We need the floor and end walls of a holder for spare sounding rods and a wrench, carried on the deck of a tracked test machine. Two upright side plates of 1.5 mm sheet already exist, with 112 mm between their inner faces.

Take the heel as datum, x forward, y up, with the deck at y = 0. Your part closes the gap along the side plates' lower edge, which runs through (−262, 319), (−262, 236), (0, 0), (211, 0) and (381, 189) mm. Everything above that line is storage.

About 8 kg of steel rods stand on the sloping stretch behind the heel. On a truck at 3 g they press with some 250 N. A 2 kg wrench rests on the flat stretch. The holder lives outdoors. Sixty a year.

The edge has four straight stretches, so one folded strip can follow all of it. Separate floor and walls would need three more seams, just where rods and wrench knock into the corners.

I laser-cut the strip from 1.52 mm DC01 and fold it three times, by 48°, 42° and 48°, with 2 mm inside radii. All three bends turn the same way, and the narrow strip, about 900 mm long when flat, is easy to handle at the brake. The gauge matches the side plates, so both edges of a weld heat alike.

The strip is 112 mm wide and sits between the plates, not over their edges. Its outer face follows their outline, and the plates locate it for stitch welding along both sides. Those welds support the floor at both edges under the rods. Paint after welding protects it outdoors, but not where water stands, and without drains rain would collect on the flat stretch, where the wrench chips the paint. So the strip has two 10 mm holes, one in the middle of the bend at the heel and one in the middle of the bend at (211, 0), cut with the outline; the deck closes any hole in the flat itself, but on a bend the half in the slope stays open, up to 3.6 mm above the deck at the heel and 4.1 mm at the other.

A third 10 mm hole drains the bin behind the rods. The wall between them stands on the slope, 150 mm up from the heel, and would hold back the rain that falls into the bin. The hole lies just above that wall's foot, and to one side, so that it doesn't drip on the jack screw stowed under the slope.

The part in FreeCAD (millimetres):

```python
"""Holder wrap."""

import FreeCAD as App
import Part
from FreeCAD import Vector
from math import cos, radians, sin, tan

SHEET = 1.52
PANEL = 2.28
BEND_R = {SHEET: 2, PANEL: 2.5}
DECK_Z = 343
RAIL_TUBE = (40, 40, 2, 4)
RAIL = RAIL_TUBE[0]
DECK_TOP = DECK_Z + RAIL + PANEL
HOLDER_W = 115
HOLDER_HEEL, HOLDER_TOE, HOLDER_SLOPE = -616, -405, 48
BIN_X, BIN_TOP = (-878, -645), 704
POCKET_LOW = 254
QUIVER_W = 150  # up the slope from the heel to the back of the wall behind the rods
DRAIN_D = 10


def polar(r, angle, about=(0, 0)):
    return about[0] + r * cos(radians(angle)), about[1] + r * sin(radians(angle))


def outline(corners, z):
    """A closed face through corners (x, y), rounded where they have a radius (x, y, r)."""
    points, turns = [Vector(c[0], c[1], z) for c in corners], []
    for k, (corner, p) in enumerate(zip(corners, points)):
        r = corner[2] if len(corner) > 2 else 0
        if not r:
            turns.append((p,))
            continue
        a = (points[k - 1] - p).normalize()
        b = (points[(k + 1) % len(points)] - p).normalize()
        half = a.getAngle(b) / 2
        turns.append((p + a * (r / tan(half)), p + (a + b).normalize() * (r / sin(half) - r), p + b * (r / tan(half))))
    edges = []
    for last, turn in zip(turns[-1:] + turns, turns):
        if (turn[0] - last[-1]).Length > 1e-6:
            edges.append(Part.LineSegment(last[-1], turn[0]).toShape())
        if len(turn) > 1:
            edges.append(Part.Arc(*turn).toShape())
    return Part.Face(Part.Wire(edges))


def prism(corners, z0, z1):
    return outline(corners, z0).extrude(Vector(0, 0, z1 - z0))


def beside(line, distance):
    """The corners of the line that runs at a distance to the left of line."""
    ways = [Vector(b[0] - a[0], b[1] - a[1], 0).normalize() for a, b in zip(line, line[1:])]
    lefts = [Vector(-w.y, w.x, 0) for w in ways]
    shifted = [Vector(p[0], p[1], 0) + (a + b) * (distance / (1 + a.dot(b)))
               for p, a, b in zip(line, lefts[:1] + lefts, lefts + lefts[-1:])]
    return [(p.x, p.y) for p in shifted]


def folded(line, t, z0, z1):
    """Sheet bent along line, with its thickness to the left, from z0 to z1."""
    r, other = BEND_R[t], beside(line, t)
    left = [(b[0] - a[0]) * (c[1] - b[1]) > (b[1] - a[1]) * (c[0] - b[0]) for a, b, c in zip(line, line[1:], line[2:])]
    one = [line[0], *((*p, r + t * turn) for p, turn in zip(line[1:], left)), line[-1]]
    two = [other[0], *((*p, r + t * (not turn)) for p, turn in zip(other[1:], left)), other[-1]]
    return prism(one + two[::-1], z0, z1)


def holder_wrap_line():
    rear, toe = BIN_X[0] - HOLDER_HEEL, (HOLDER_TOE - HOLDER_HEEL, 0)
    return [(rear, BIN_TOP - DECK_TOP), (rear, -rear / tan(radians(HOLDER_SLOPE))), (0, 0), toe, polar(POCKET_LOW, HOLDER_SLOPE, toe)]


def drains():
    """Where rain would stand: x, y, z, and the angle at which the hole passes the sheet."""
    _, _, heel, toe, _ = holder_wrap_line()
    return [(*heel, HOLDER_W / 2, (HOLDER_SLOPE + 90) / 2), (*toe, HOLDER_W / 2, (HOLDER_SLOPE + 180) / 2),
            (*polar(QUIVER_W + 4, HOLDER_SLOPE + 90), HOLDER_W - 20, HOLDER_SLOPE)]  # the last is clear of the jack screw below


def make_holder_wrap():
    piece = folded(holder_wrap_line(), SHEET, SHEET, HOLDER_W - SHEET)
    holes = []
    for x, y, z, angle in drains():
        way = Vector(*polar(1, angle), 0)
        holes.append(Part.makeCylinder(DRAIN_D / 2, 20, Vector(x, y, z) - way * 10, way))
    return piece.cut(holes)


result = make_holder_wrap()
Part.show(result)
```
